Two wire leads end at plugs on a round drive board inside a robot joint. One lead twists as the joint turns by up to ±360°, and no plug may feel twist or pull. We need a carrier, parallel to the board, to which both leads are tied.

Positions are x, y from the joint axis. The carrier is clamped between M3 standoffs, 5.5 across flats, at (27.5, 39.3) and (27.5, -39.3). One lead comes out of the tube on the axis and is tied at (13, 0); the other is tied at (36, 22). Both run along x there. Their loose ends loop up from the board at (25, 0) and (26, 22), and this space must stay open. The bay is 109 across inside.

Ties are 2.5 mm wide. Allow a 10 N pull on either lead. Yearly need: 600.

Most of the area must stay open for the loops, so this is a bent path of bars instead of a disc. It runs from the outer tie to one standoff, round the loops by way of (11, 30), past the inner tie and on to the other standoff.

It is cut by laser from 1.5 mm 5052-H32 sheet and tumbled, since fine wires lie against its edges.

The bars are 8 wide. Taken as a straight beam between the standoffs, with 10 N at the inner tie, the moment is 10 × 42 × 49 / 91 = 226 N mm. Over 8 × 1.5² / 6 = 3 mm³ that is 75 MPa, against about 190 at yield.

At each tie the bar widens to a 12.4 mm pad with two slots of 3 x 1.5. A bridge of 2.4 between them holds the strap, and the lead lies on it along x. Pads of 9.6 with 3.4 holes sit between the standoffs.

CAD program (FreeCAD, mm):

```python
"""Wire plate large."""

import math
import FreeCAD as App
import Part
from FreeCAD import Vector

WIRE_PLATE_T = 1.5
TIE_SLOT = (3, 1.5)
TIE_BRIDGE = 2.4
post_r = 48
ties = [(13, 0, 0), (36, 22, 0)]
plate_w = 8
plate = [[(36, 22), 55, (11, 30), (13, 0), -55]]
CLEAR = {3: 3.4}
RISE = Vector(0, 0, 1)


def polar(r, angle):
    return Vector(r * math.cos(math.radians(angle)), r * math.sin(math.radians(angle)), 0)


def disc(r, at):
    return Part.makeCylinder(r, WIRE_PLATE_T, at)


def straight(a, b):
    """A bar with square ends from a to b."""
    along = (b - a).normalize()
    side = Vector(-along.y, along.x, 0) * (plate_w / 2)
    outline = Part.makePolygon([a + side, a - side, b - side, b + side, a + side])
    return Part.Face(outline).extrude(RISE * WIRE_PLATE_T)


solids = []
cuts = []

for bar in plate:
    points = [Vector(p[0], p[1], 0) if isinstance(p, tuple) else polar(post_r, p) for p in bar]
    for a, b in zip(points, points[1:]):
        solids.append(straight(a, b))
    for p in points:
        solids.append(disc(plate_w / 2, p))

for post in [polar(post_r, p) for bar in plate for p in bar if not isinstance(p, tuple)]:
    solids.append(disc(plate_w / 2 + 0.8, post))
    cuts.append(Part.makeCylinder(CLEAR[3] / 2, WIRE_PLATE_T + 2, post - RISE))

for x, y, heading in ties:
    at = Vector(x, y, 0)
    solids.append(disc(plate_w / 2 + 2.2, at))
    length, width = TIE_SLOT
    for low in (TIE_BRIDGE / 2, -TIE_BRIDGE / 2 - width):
        slot = Part.makeBox(length, width, WIRE_PLATE_T + 2, Vector(-length / 2, low, -1))
        slot.rotate(Vector(0, 0, 0), RISE, heading)
        slot.translate(at)
        cuts.append(slot)

body = solids[0].multiFuse(solids[1:]).removeSplitter()
result = body.cut(cuts).removeSplitter()
Part.show(result)
```
